A 4.4 kg battery rides in an open-fronted cage on the side of a drone. You are designing the plate that closes each end of the cage.

Datum is the plate's centre, x outward, z up. The back wall stands at x = -68, with 30 mm tabs at z = ±70. A floor and a roof stand at z = ±104, each with 30 mm tabs at x = ±30. All these panels are 2 mm thick. Four M4-threaded rods tie both ends together, at x = ±56, z = ±109.

The battery leaves through the open side at +x. In a 7 g landing the floor may pass 150 N to each end. The pack warms in use. Keep it light. 400 a year.

150 N on two tabs, each bearing on 30 × 2 mm, is little over 1 MPa, so stiffness and weight decide. A 2 mm phenolic laminate plate does it, routed flat with no bending or tool.

The plate is 145 × 243 mm. That puts its top and bottom edges 12.5 mm beyond the centres of the rods' screws and leaves a rim round every tab slot. The slots are 32.6 × 2.2 mm: the tabs drop in with little play and locate the walls, while the four M4 screws pull the ends together. No adhesive is needed, so a cracked plate can be changed.

Two 30 mm holes and twelve slots of 30 × 7 mm let air past the pack and take out weight. They keep 23 mm clear of the floor's tab slots, where the load goes in, and 14 mm clear of the back wall's, where it leaves. One drawing serves both ends.

The model, in OpenSCAD:

```openscad
// Cage end, drawn lying flat: the brief's z is y here, and the thickness runs up from z = 0.

$fn = 96;

CLEAR_4 = 4.5;
BOTH = [1, -1];
PANEL_T = 2;
TAB_L = 30;
TAB_PLAY = 0.2;
CAGE = [145, 243];
CAGE_R = 2;
CAGE_SIDE_X = 68;
CAGE_FLOOR_Z = 104;
CAGE_POST = [56, 109];
CAGE_SIDE_TABS = [-70, 70];
CAGE_FLOOR_TABS = [-30, 30];

module slot(length, width) {
    hull()
        for (a = BOTH)
            translate([a * (length - width) / 2, 0])
                circle(d = width);
}

module tab_slot() {
    slot(TAB_L + PANEL_T + 3 * TAB_PLAY, PANEL_T + TAB_PLAY);
}

module mirrored(points) {
    for (p = points, a = BOTH, b = BOTH)
        translate([a * p[0], b * p[1]])
            children();
}

linear_extrude(height = PANEL_T)
    difference() {
        offset(r = CAGE_R)
            square([CAGE[0] - 2 * CAGE_R, CAGE[1] - 2 * CAGE_R], center = true);
        for (z = CAGE_SIDE_TABS)
            translate([-CAGE_SIDE_X, z])
                rotate(90)
                    tab_slot();
        mirrored([[CAGE_FLOOR_TABS[1], CAGE_FLOOR_Z]])
            tab_slot();
        mirrored([CAGE_POST])
            circle(d = CLEAR_4);
        for (a = BOTH)
            translate([a * 38, 0])
                circle(d = 30);
        mirrored([[38, 76], [30, 50], [30, 32]])
            slot(30, 7);
    }
```
